- Front wall of the equipment cabinet behind a carrier's deck. It hangs the cabinet on the deck and faces the load.
- Datum: cabinet floor's top, machine's middle; (y, z) in mm.
- Deck's rear plate: M12 bolts at (±240, 168), (±370, 168) and (±300, 38); openings of 150 x 64 for hoses and cables at (±295, 106); lower edge at z = −24.
- Oil tank, 45 kg full: M10 bolts at y = −300 and 100, z = 277 and 675.
- A hood slips over it. Inside, it is 796 wide and 739 high, with 45° corners from z = 680 up.
- The floor and two upright side rails, 8 mm thick and up to z = 656, are welded to its rear. The rails' outer faces lie at y = ±398, and the hood rests in notches of the rails.
- Cabinet: 170 kg, centred 300 mm behind; shocks of 3 g.

The worst shock pulls the wall's top away from the deck with 170 × 9.81 × 3 × 0.3 = 1.5 kNm. The four upper bolts, 192 mm above the lower edge, share 7.8 kN, about 2 kN each. That is little for M12.

The wall itself can then be plain S235 plate, 4 mm thick and cut flat by laser. The welded rails stiffen it where the tank hangs, so it needs no folds.

Its outline follows the hood's inside with about 0.5 mm to spare at the sides and the roof. The wall therefore leaves the hood free to slide on; the rails, 0.5 mm further out, locate it. The corners are cut at 45° and slightly rounded. The lower edge comes level with the deck's plate.

Six 13 mm holes take the deck's bolts, and four 11 mm holes the tank's. The two openings repeat those in the deck's plate, 150 x 64 mm with 20 mm corners, so one rubber trim can line both plates.

CAD program (OpenSCAD, mm):

```openscad
// Cabinet wall.

$fn = 96;

DECK_Z = 885;
DECK_HALF = 400;
CABINET_BOLTS = [for (p = [[240, 192], [370, 192], [300, 62]], k = [-1, 1]) [k * p[0], p[1]]];
DUCT = [150, 64];  // hoses pass into the cabinet on the left, cables and the travel motors' two drain hoses on the right
DUCT_R = 20;
DUCT_AT = [295, 130];
CABINET_Z = 909;
CABINET_H = 741;
CHAMFER = 60;
RISE = CABINET_Z - DECK_Z;
HOOD_T = 2;
HOOD_IN = DECK_HALF - HOOD_T;
SHOULDER = CABINET_H - CHAMFER;
WALL_T = 4;
TANK_ZS = [296, 656];
TANK_BOLTS = [for (y = [-300, 100], z = [TANK_ZS[0] - 19, TANK_ZS[1] + 19]) [y, z]];
CLEAR = [[3, 3.4], [4, 4.5], [5, 5.5], [6, 6.6], [8, 9], [10, 11], [12, 13], [20, 22]];

edge = HOOD_IN - 0.5;
foot_r = 3;
top_r = 4;
eps = 0.01;

module holes(points, d) {
    for (p = points)
        translate(p) circle(d = d);
}

module slots(points, size, r) {
    for (p = points)
        translate(p)
            offset(r = r)
                square([size[0] - 2 * r, size[1] - 2 * r], center = true);
}

module outline() {
    // distance from a 135 degree corner to where its rounding begins
    run = top_r * tan(22.5);
    hull()
        for (k = [-1, 1]) {
            translate([k * (edge - foot_r), -RISE + foot_r])
                circle(foot_r);
            translate([k * (edge - top_r), SHOULDER - 1.2 - run])
                circle(top_r);
            translate([k * (DECK_HALF - CHAMFER - 1.2 - run), CABINET_H - HOOD_T - 0.5 - top_r])
                circle(top_r);
        }
}

rotate([90, 0, 90])
    difference() {
        linear_extrude(WALL_T)
            outline();
        translate([0, 0, -eps])
            linear_extrude(WALL_T + 2 * eps) {
                slots([for (k = [-1, 1]) [k * DUCT_AT[0], DUCT_AT[1] - RISE]], DUCT, DUCT_R);
                translate([0, -RISE])
                    holes(CABINET_BOLTS, lookup(12, CLEAR));
                holes(TANK_BOLTS, lookup(10, CLEAR));
            }
    }
```
